A servo motor turns a robot's swivel through this gear. Distances run from the motor's mounting face, along its shaft; mm.

- Shaft: 22 across, 50 long, 6 mm key, M8 thread in its end; a shaft collar at 4 takes the thrust. An end washer, 28 across and 5 thick, clamps the gear.
- Mating gear: module 2, 80 straight teeth, 20° pressure angle, face from 41 to 59; centre distance 108.
- The gear is lowered with the motor through a hole of 68, which ends at 66.
- Load: 10.2 N m at the peak, in both directions, at up to 3,940 rpm.
- Runs in grease, and should last as long as the robot.
- 200 pieces a year.

A centre distance of 108 with 80 teeth of module 2 leaves 28 teeth for this gear. The tip circle is then 60, which passes the 68 mm hole with 4 mm all round.

The peak torque makes 10.2 / 0.028 = 364 N at the teeth, so strength is no worry; wear at nearly 4,000 rpm is. I turn and hob it from 16MnCr5, then case-harden and grind it.

The teeth run from 39 to 61, 2 mm past the mating gear at each end, so small errors along the shaft don't cost contact. Behind them a 38 mm hub reaches back to the shaft's collar. It is slimmer than the tooth roots, which lets the hob run out freely.

The shaft ends inside the toothed part. A recess of 30 mm therefore takes the end washer, which bears at 51, 1 mm past the shaft's end, and so clamps the gear and not the shaft.

CAD program (CadQuery, mm):

```python
"""J1 pinion."""

import math
import cadquery as cq

SHAFT, REACH, KEY = 22, 50, 6
SHAFT_COLLAR = 4
BACKLASH = 0.12
SHELF_Z = 180
J1_MODULE = 2
J1_PINION_TEETH = 28
J1_GEAR_Z = 121
J1_GEAR_WIDE = 18


def cut_teeth(body, module, teeth, start, end):
    """Involute gaps of 20 degrees about Z; a tooth stands on +X."""
    pitch = module * teeth / 2
    base, root, beyond = pitch * math.cos(math.radians(20)), pitch - 1.25 * module, pitch + 1.1 * module
    roll = lambda r: math.tan(math.acos(min(base / r, 1))) - math.acos(min(base / r, 1))
    half = lambda r: (math.pi * module / 2 + BACKLASH) / (2 * pitch) + roll(r) - roll(pitch)
    radii = [root + (beyond - root) * k / 5 for k in range(6)]
    flank = [(r * math.cos(half(r)), r * math.sin(half(r))) for r in radii]
    back = [(x, -y) for x, y in flank]
    gap = (
        cq.Workplane("XY", origin=(0, 0, start))
        .moveTo(*flank[0])
        .spline(flank)
        .lineTo(*back[-1])
        .spline(back[::-1])
        .close()
        .extrude(end - start)
    )
    for k in range(teeth):
        body = body.cut(gap.rotate((0, 0, 0), (0, 0, 1), 360 * (k + 0.5) / teeth))
    return body


def keyway(start, end):
    key_top = SHAFT / 2 + KEY / 2 - 0.5
    return cq.Workplane("XY", origin=(0, 0, start)).box(key_top + 0.3, KEY, end - start, centered=(False, True, False))


def pinion_outline(module, teeth, start, end):
    """A pinion on its motor's shaft, as (diameter, z), with teeth from start to end; the end washer bears 1 past the shaft."""
    hub, d, washer = SHAFT + 16, module * (teeth + 2), REACH + 1
    return [
        (SHAFT + 1, SHAFT_COLLAR),
        (hub - 1, SHAFT_COLLAR),
        (hub, SHAFT_COLLAR + 0.5),
        (hub, start),
        (d, start),
        (d, end - 1),
        (d - 2, end),
        (SHAFT + 8, end),
        (SHAFT + 8, washer),
        (SHAFT, washer),
        (SHAFT, SHAFT_COLLAR + 0.5),
    ]


def pinion(module, teeth, start, end):
    outline = [(d / 2, z) for d, z in pinion_outline(module, teeth, start, end)]
    body = cq.Workplane("XZ").polyline(outline).close().revolve(360, (0, 0, 0), (0, 1, 0))
    body = cut_teeth(body, module, teeth, start, end)
    return body.cut(keyway(SHAFT_COLLAR, REACH + 1))


result = pinion(J1_MODULE, J1_PINION_TEETH, SHELF_Z - J1_GEAR_Z - J1_GEAR_WIDE - 2, SHELF_Z - J1_GEAR_Z + 2)
```
